The hand tiller of a pallet truck sits on a bracket that bolts to an upright steel wall. The bracket must come off from the front, with no access to nuts behind. This part gives its screws their hold.

- Wall: 6.35 mm steel, with 9 mm clearance holes on the screw axes.
- Datum: the centreline, at the level of the bracket's top face.
- Screws: four M8 × 16, at (±64, -32) and (±28, +32) mm.
- The bracket's foot is 6.35 thick. It is 152 wide from 50 to 16 below the datum, then narrows to 110 and ends 46 above it.
- A person leaning on the tiller puts 214 N·m on the joint, pulling its top forward.
- 300 a year.

The screws pass 6.35 mm of foot and have 9.65 left. The pad is therefore 9.53 plate: the M8 threads engage over more than one diameter, and the tips just reach the wall's clearance holes. The wall alone, at 6.35, would give less than a diameter.

Leaning pulls on the two upper screws. With the foot's lower edge as pivot, they are 82 mm up, so 214 N·m / 0.082 m / 2 = 1.3 kN each, which is light for M8.

The outline repeats the foot's, so the foot is backed over its whole face and the weld to the wall runs round outside the bolts. It is laser-cut from S235, flat, with 6 mm corner radii, then tapped in four places.

The part in FreeCAD (millimetres):

```python
"""Bridge pad."""

import FreeCAD as App
import Part
from FreeCAD import Vector

T10 = 9.53


def pair(u, v):
    """A point and its mirror image."""
    return [(-u, v), (u, v)]


BRIDGE_Z = 740
BRIDGE_H = 45
BRIDGE_BOLTS = [*pair(64, 708), *pair(28, 772)]
BRIDGE_FOOT = [(76, -BRIDGE_H - 5), (76, -16), (55, 0), (55, 46)]


def symmetric(*half):
    """An outline from its right half."""
    corners = [*half, *[(-x, z) for x, z in reversed(half)]]
    points = [Vector(x, -T10, z) for x, z in corners]
    return Part.Face(Part.makePolygon(points + points[:1]))


pad = symmetric(*BRIDGE_FOOT).extrude(Vector(0, T10, 0))

# Round the corners of the outline
pad = pad.makeFillet(6, [e for e in pad.Edges if e.BoundBox.YLength > T10 / 2])

holes = [
    Part.makeCylinder(8 / 2, T10, Vector(x, -T10, z - BRIDGE_Z), Vector(0, 1, 0))
    for x, z in BRIDGE_BOLTS
]

result = pad.cut(holes)
Part.show(result)
```
